For the tail panels of a mapping drone I need a rib that holds the skins apart and also carries the hinge of the control surface behind it.

All positions run aft from the leading edge, on the section's centre line. The skins' inner faces form a symmetrical four-digit NACA section, 134 long and 13 thick, starting at 1. A nose strip fills it up to 9. The spar is an 8 mm tube at 16. A 3 mm web along the span crosses at 82.5, from skin to skin. The skins end at 87.5. The hinge line is at 92: a 2 mm wire in a brass bush, 3 mm outside and 4 mm long, which your rib must hold.

The moving surface has slots for the rib, 4.6 wide, reaching 5 mm behind the hinge line. The hinge load is up to about 15 N. Outdoor use, damp air. Each aircraft takes four, so 400 a year.

Everything this rib does lies in one plane, so it is cut by laser from 3 mm birch plywood and varnished against damp. The panel's section is constant, so all four ribs are the same.

The outline stays 0.19 mm inside the skins for glue, and starts at 9.3, just behind the nose strip. The spar's hole is 8.2 mm. A slot 3.2 mm wide, open from the middle upward, half-laps with the web and so sets the rib's place along the span.

Behind the web an ear carries the bush in a 3.1 mm hole. The ear's radius of 3.8 mm leaves 2.2 mm of wood round the bush and ends 1.2 mm short of the slot's floor. At 15 N the bush presses on the wood with 15 / (3 x 3) = 1.7 MPa. The bush is longer than the rib is thick, so the flap rubs on brass. A 36 x 5 mm opening in the middle takes out about 0.4 g.

The part in CadQuery (millimetres):

```python
"""Tail rib."""

import math
import cadquery as cq

SKIN = 1.0  # wall of wing and tail
BOND = 0.19  # glue line under a formed skin, and between an upper and a lower one
SLIP = 0.2  # play of a tube or pin in a bonded or drilled hole
PLY = 3  # birch plywood of ribs, webs and decks
NOSE_STRIP = 9  # depth of the strip on which an upper and a lower skin meet
FIN_CHORD = 135
FIN_THICK = 15
HINGE_Y = 92
WEB_Y = 81
HINGE_GAP = 4.5
EAR = 3.8
HINGE_SEAT = 3.1
TAIL_SPAR_D = 8
TAIL_SPAR_Y = 16


def foil_point(way, u, out):
    """A point of the upper (way 1) or lower (-1) side at the share u * u of the chord, lying "out" outside the skin's inner face."""

    def inner(u):
        s = u * u
        half = 5 * (FIN_THICK - 2 * SKIN) * (0.2969 * u - 0.126 * s - 0.3516 * s**2 + 0.2843 * s**3 - 0.1036 * s**4)
        return cq.Vector(SKIN + (FIN_CHORD - SKIN) * s, way * half)

    if u == 0:
        return inner(u) + cq.Vector(-out, 0)
    along = (inner(u + 1e-5) - inner(u)).normalized()
    return inner(u) + cq.Vector(-along.y, along.x) * (way * out)


def share(y):
    return math.sqrt((y - SKIN) / (FIN_CHORD - SKIN))


def foil_side(way, out, u1):
    return [foil_point(way, u1 * k / 12, out) for k in range(13)]


def foil(out, y1):
    """A section's outline at any depth in the skin, cut square at y1."""
    upper, lower = (foil_side(way, out, share(y1)) for way in (1, -1))
    knots = list(range(13))
    return (
        cq.Workplane("YZ")
        .spline(upper, parameters=knots)
        .lineTo(lower[-1].x, lower[-1].y)
        .spline(lower[-2::-1], parameters=knots, includeCurrent=True)
        .close()
    )


end_y = HINGE_Y - HINGE_GAP
front_y = NOSE_STRIP + 0.3
web_y = WEB_Y + PLY / 2
thick = PLY

# foil, cut square at the nose strip and at the hinge gap
body = foil(-BOND, end_y + 1).extrude(thick / 2, both=True)
body = body.intersect(
    cq.Workplane("XY").box(2 * thick, end_y - front_y, 60).translate((0, (front_y + end_y) / 2, 0))
)

# hinge ear
ear = (
    cq.Workplane("YZ")
    .center(HINGE_Y - 2, 0)
    .slot2D(4 + 2 * EAR, 2 * EAR)
    .extrude(thick / 2, both=True)
)

# notch for the web
notch = (
    cq.Workplane("XY")
    .box(2 * thick, PLY + SLIP, 30, centered=(True, True, False))
    .translate((0, web_y, -0.1))
)

# lightening slot
slot = cq.Sketch().rect(36, 5).vertices().fillet(2)

result = (
    body.union(ear)
    .cut(notch)
    .pushPoints([(HINGE_Y, 0)])
    .circle(HINGE_SEAT / 2)
    .cutThruAll()
    .pushPoints([(TAIL_SPAR_Y, 0)])
    .circle((TAIL_SPAR_D + SLIP) / 2)
    .cutThruAll()
    .pushPoints([(48, 0)])
    .placeSketch(slot)
    .cutThruAll()
)
```
